- A free-running roller in the underside of a pool cleaner. It takes the contact when the cleaner passes over a hump or is set down on an edge.
- Datum: the middle of its fixed plastic pin, 4 mm across and level.
- The pocket round it has its ceiling 19 mm above the pin. It is at least 7.7 mm wide and 40 mm long.
- The cleaner's lower rim lies 12 mm below the pin. The roller must touch at least 4 mm before it does.
- Load: 93 N, when a cleaner full of water is set down on two rollers.
- Works in water with sand, ungreased, and mustn't mark a pool liner.
- Volume: 80,000 a year.

The pocket's ceiling and the cleaner's rim bracket the diameter. At 36 mm the roller clears the ceiling by 1 mm and stands 6 mm below the rim. It is 6 mm wide, so it has side play in the pocket even at its narrowest.

Polypropylene suits slow running on a wet plastic pin and isn't harmed by pool water. The 4.3 mm bore leaves 0.3 mm of play. At 93 N the bore's pressure is 93/(4 x 6) = 3.9 MPa.

The section is a hub and a rim joined by a web 2.2 mm thick, so no part of the moulding is a thick lump that would sink. The tread is slightly crowned and its edges are rounded to 1.8 mm, to spare the liner. It is injection moulded and parts in its middle plane, with both sides alike, so it can't be fitted the wrong way round.

The part in build123d (millimetres):

```python
"""Roller, centred on the middle of its pin. The pin's axis is z here; in the cleaner it lies level."""

from build123d import *

ROLLER_D = 36
ROLLER_W = 6
ROLLER_PIN_D = 4

bore, out, half = ROLLER_PIN_D / 2 + 0.15, ROLLER_D / 2, ROLLER_W / 2
with BuildPart() as roller:
    with BuildSketch(Plane.XZ) as section:
        side = [(bore, half), (bore + 2, half), (bore + 2.3, 1.1), (out - 3.4, 1.1), (out - 3.1, half), (out - 0.15, half)]
        Polygon(*side, (out, 0), *[(r, -z) for r, z in reversed(side)], align=None)
        fillet(section.vertices().group_by(Axis.X)[-2], 1.8)
    revolve(axis=Axis.Z)

result = roller.solid()
```
